Our robot's floor plate is levelled by eight vertical M20 screws, and I need the piece that goes between each screw and the concrete. The screw's flat end, 20 mm across, presses on the middle of it. Plan on 20 kN per screw, which is the robot's whole weight landing on one of them when the arm is stretched out. Keep the pressure on the concrete to about 2 MPa. The screws stand close to the plate's edge, four of them only 50 mm from it, so stay within 50 mm of the screw's axis on each side. With the screws fully backed off, the plate should lie no more than 12 mm above the floor. The hall is dry but dusty, and floors get mopped. We need 8,000 a year.

20 kN at 2 MPa needs 10,000 mm² of concrete, so the pad is a 100 mm square, which just meets the 50 mm limit. Thickness follows from bending. Beyond the screw's edge 40 mm of pad overhangs, giving 2 x 100 x 40²/2 = 160 N m. At 9.53 mm thick the section modulus is 1,514 mm³, so the stress is 106 MPa, under half the yield of S235. Under the screw's end the pressure is 20,000/314 = 64 MPa, which mild steel also bears without a dent.

It is a plain laser-cut plate with 5 mm corners. The screw only presses down, so no hole or recess is needed. Tumbling takes off the burr, and paint keeps mop water from rusting it.

The part in CadQuery (millimetres):

```python
"""Levelling pad."""

import cadquery as cq

PAD_SIZE, PAD_THICK = 100, 9.53


def plate(size, corner, thick):
    """A flat cut piece on z = 0."""
    return (
        cq.Workplane("XY")
        .box(*size, thick, centered=(True, True, False))
        .edges("|Z")
        .fillet(corner)
    )


result = plate((PAD_SIZE, PAD_SIZE), 5, PAD_THICK)
```
